A robot's wrist swings in a fork, and this part is the fork's removable near side. Take the wrist's axis as datum, with x toward the tool. The part lies against the forearm casting 43 mm from the middle plane, with M4 threads at x/z −134/±17 and −104/±42 and 5 mm dowels at −122/±38. On the axis it holds a trunnion with a 48 mm pilot, 9 mm long, and four M3 screws on a 55 mm circle. A 4 mm pin in the wrist, 38 mm from the axis and on its tool side when the wrist is straight, stands 3 mm past the 43 mm plane; this part must stop it just beyond ±120°, against a peak of 23 N m. A cover goes on outside with M3 screws at −87/±45 and −18/±38.5, and wires pass from the forearm to the trunnion. The need is 40 a year, indoors.

It is flat and must come off, so I mill it from 6061 plate, 8 mm thick. That is less than the trunnion's 9 mm pilot, so the pilot is guided over the full thickness.

The trunnion must line up with the drive on the fork's other side. Its seat and the dowel holes are therefore made in one set-up. One dowel has a round hole and the other a slot, so the part is located without being forced.

The wrist's stop is a groove in the inner face, 4.5 mm wide and 3.5 mm deep, which ends the pin's travel at about ±121°. At 23 N m the pin presses with 23 / 0.038 = 605 N, or 605 / (4 × 3) = 50 MPa on the groove's end, which 6061-T6 bears easily.

A window behind the axis lets the wires out, and two holes beside a narrow bridge take a cable tie. The M4 heads are sunk, so the cover lies flat.

CAD program (build123d, mm):

```python
"""Forearm cheek."""

import math
from types import SimpleNamespace as Sizes
from build123d import *

DRAFT = 0.02  # slope of the forearm casting's sides; this part's outline is moved in to meet the casting's edge
LEAD = 0.5  # lead-in chamfers
CLEAR = {3: 3.4, 4: 4.5, 5: 5.5, 6: 6.6, 8: 9, 10: 11}
SINK = {3: 6, 4: 8, 5: 10, 6: 11, 8: 15, 10: 18}
TRUNNION = Sizes(pilot=48, pilot_l=9, play=1, flange=62, flange_t=4, recess=62.6, pcd=55, bore=38, wall=8)
FOREARM_LINE = [(0, 0, 43), (-100, -447, 500), (-113, 21, 32), (-113, -21, 32), (-100, 447, 500)]
FORK_5 = 43
CHEEK_5 = 51
CHEEK_5_SCREWS = [(x, s * z) for s in (-1, 1) for x, z in ((-134, 17), (-104, 42))]
CHEEK_5_DOWELS = [(-122, 38), (-122, -38)]
FOREARM_COVER_SCREWS = [(x, s * z) for s in (-1, 1) for x, z in ((-87, 45), (-18, 38.5))]
J5_STOP = Sizes(r=38, pin=4, length=12, sunk=7, groove=4.5, depth=3.5, angle=120.5)  # a pin in a groove
X, Y, Z = Vector(1, 0, 0), Vector(0, 1, 0), Vector(0, 0, 1)


def seat(at, out, across=None):
    """A place on a face, with its z pointing out of the face."""
    return Location(Plane(at, x_dir=across or (Z if abs(out.X) else X), z_dir=out))


def ring(place, pcd, count, start=0):
    return [place * Rot(0, 0, start + k * 360 / count) * Pos(pcd / 2, 0, 0) for k in range(count)]


def on_y(y, points, way):
    return [seat((x, y, z), Y * way) for x, z in points]


def turned(profile, place=Location()):
    """The solid of revolution of (radius, height) points."""
    return place * Solid.revolve(Face(Wire.make_polygon([(r, 0, z) for r, z in profile])), 360, Axis.Z)


def rod(start, end, d):
    run = Vector(end) - Vector(start)
    return Solid.make_cylinder(d / 2, run.length, Plane(start, z_dir=run))


def drilled(places, d, depth, above=0.0):
    return [place * rod((0, 0, -depth), (0, 0, above), d) for place in places]


def sunk(places, m, depth, head):
    """Clearance holes for cap screws whose heads bear so far below the face."""
    return [turned([(0, -depth), (CLEAR[m] / 2, -depth), (CLEAR[m] / 2, -head), (SINK[m] / 2, -head), (SINK[m] / 2, 0), (0, 0)], place) for place in places]


def bored(place, d, depth):
    """A seat with a lead-in at its mouth."""
    return turned([(0, -depth), (d / 2, -depth), (d / 2, -LEAD), (d / 2 + LEAD, 0), (0, 0)], place)


def hole_and_slot(pair, d, depth):
    """For two dowels: the hole locates, and the slot that points at it clocks."""
    hole, slot = pair
    with BuildSketch(mode=Mode.PRIVATE) as face:
        SlotOverall(d + 1, d)
    return drilled([hole], d, depth) + [seat(slot.position, slot.z_axis.direction, hole.position - slot.position) * Solid.extrude(face.face(), -Z * depth)]


def cut(*tools):
    for tool in tools:
        add(tool, mode=Mode.SUBTRACT)


def outline(circles, y, inset=0.0):
    """The side view's wire that runs round a row of circles, moved in by inset."""
    rounds = [(Vector(x, y, z), r - inset) for x, z, r in circles]
    normals = []
    for (a, ra), (b, rb) in zip(rounds, rounds[1:] + rounds[:1]):
        normals.append(math.atan2(b.Z - a.Z, b.X - a.X) - math.acos((ra - rb) / (b - a).length))
    edges = []
    for k, (centre, r) in enumerate(rounds):
        way = math.copysign(1, r)
        sweep_angle = way * ((way * (normals[k] - normals[k - 1])) % (2 * math.pi))
        rays = [Vector(math.cos(t), 0, math.sin(t)) for t in (normals[k - 1] + f * sweep_angle for f in (0, 0.5, 1))]
        beyond, beyond_r = rounds[(k + 1) % len(rounds)]
        edges.append(Edge.make_three_point_arc(*(centre + ray * r for ray in rays)))
        edges.append(Edge.make_line(centre + rays[2] * r, beyond + rays[2] * beyond_r))
    return Wire(edges)


def slab(circles, y0, y1, inset=0.0):
    return Solid.extrude(Face(outline(circles, y0, inset)), Y * (y1 - y0))


FOREARM_BRIDGE, FOREARM_WINDOW = -70, [(-88, 25, 11), (-112, 22, 11), (-112, -22, 11), (-88, -29, 11)]

trunnion = seat((0, -CHEEK_5, 0), -Y)
with BuildPart() as cheek:
    add(slab(FOREARM_LINE, -CHEEK_5, -FORK_5, DRAFT * FORK_5))
    cut([bored(trunnion, TRUNNION.pilot, 10), slab(FOREARM_WINDOW, -60, -40)]
        + drilled(on_y(-CHEEK_5, [(FOREARM_BRIDGE, z) for z in (-6, 6)], -1), 6.6, 10)
        + drilled(ring(trunnion, TRUNNION.pcd, 4, 45), 3, 10) + drilled(on_y(-CHEEK_5, FOREARM_COVER_SCREWS, -1), 3, 10)
        + sunk(on_y(-CHEEK_5, CHEEK_5_SCREWS, -1), 4, 10, 4) + hole_and_slot(on_y(-CHEEK_5, CHEEK_5_DOWELS, -1), 5, 10))
    with BuildSketch(Plane.XZ.offset(FORK_5)):
        SlotArc(Edge.make_circle(J5_STOP.r, start_angle=-J5_STOP.angle, end_angle=J5_STOP.angle), J5_STOP.groove)
    extrude(amount=J5_STOP.depth, mode=Mode.SUBTRACT)

result = cheek.part
```
